In a 32 A breaker pole, this winding pulls an armature that trips the breaker on a short circuit. All the pole's current passes through it.

- Datum: the winding's axis, horizontal.
- It sits on a plastic tube, 5.86 mm outside.
- Two copper strips, 6.4 mm wide, face each other 15.2 mm apart along the axis. Their upper ends lie 5.8 mm below it. The winding's ends connect to these faces.
- A steel yoke passes 6.6 mm above the axis.
- The armature needs about 6.4 N across a 2 mm air gap, at roughly 15 times rated current. The pole face is 8.2 mm².
- Surges of 20 kA, 8/20 µs (5,600 A²s), must pass without harm.
- Make 60,000 a year.

The pull sets the number of turns. A force of 6.4 N on 8.2 mm² needs about 1.4 T, and 1.4 T across 2 mm of air takes about 2,240 ampere-turns. At 15 × 32 = 480 A that is 4⅔ turns, leaving out the steel's share.

The odd two thirds also bring both ends out downward, toward the strips. Each straight end is 8.5 mm long and crosses its strip at a slant, which gives about 4 mm of overlap to weld.

The wire is 2.2 mm thick, or 3.8 mm². A 5,600 A²s surge warms that by about 2 K, and wire this stout holds its own shape. Spread over 15.2 mm, the turns keep 0.6 mm between them, with enamel as well.

The inside is 6.0 mm, an easy slide over the tube. The outside is 10.4 mm, which leaves 1.4 mm below the yoke. Winding on a coiling machine makes helix and legs in one run; only the ends are stripped for welding.

The model, in CadQuery:

```python
"""Coil. Its axis, horizontal in the breaker, stands along z here; the origin is on it, level with the middle of the first end's wire.
Down in the breaker, toward the strips, is here 60 degrees from +x toward -y."""

from math import cos, radians, sin
import cadquery as cq

STRIP = 1.2
COIL_R = 4.1
COIL_WIRE = 2.2
COIL_TURNS = 4 + 2 / 3
COIL_LEG = 8.5
COIL_BAR_X = 20.4
YOKE_X = (4, 22.4)


def polar(radius, angle, about=(0, 0)):
    return about[0] + radius * cos(radians(angle)), about[1] + radius * sin(radians(angle))


def turned(point, angle=0, about=(0, 0)):
    return (*polar(point[1], angle + 90, polar(point[0], angle, about)), *point[2:])


COIL_PITCH = (COIL_BAR_X - YOKE_X[0] - STRIP - COIL_WIRE) / COIL_TURNS
wire = COIL_WIRE
radius = COIL_R
pitch = COIL_PITCH
turns = COIL_TURNS
legs = (COIL_LEG, COIL_LEG)

steps, end = round(12 * turns), 360 * turns
points = [(radius, -legs[0] * i / 4, 0) for i in (4, 3, 2, 1)]
points += [(*polar(radius, end * i / steps), pitch * turns * i / steps) for i in range(steps + 1)]
points += [turned((radius, legs[1] * i / 4, pitch * turns), end) for i in (1, 2, 3, 4)]

path = cq.Workplane("XY").spline(points)
start = cq.Plane(origin=points[0], normal=path.val().tangentAt(0))
coil = cq.Workplane(start).circle(wire / 2).sweep(path)

result = coil
```
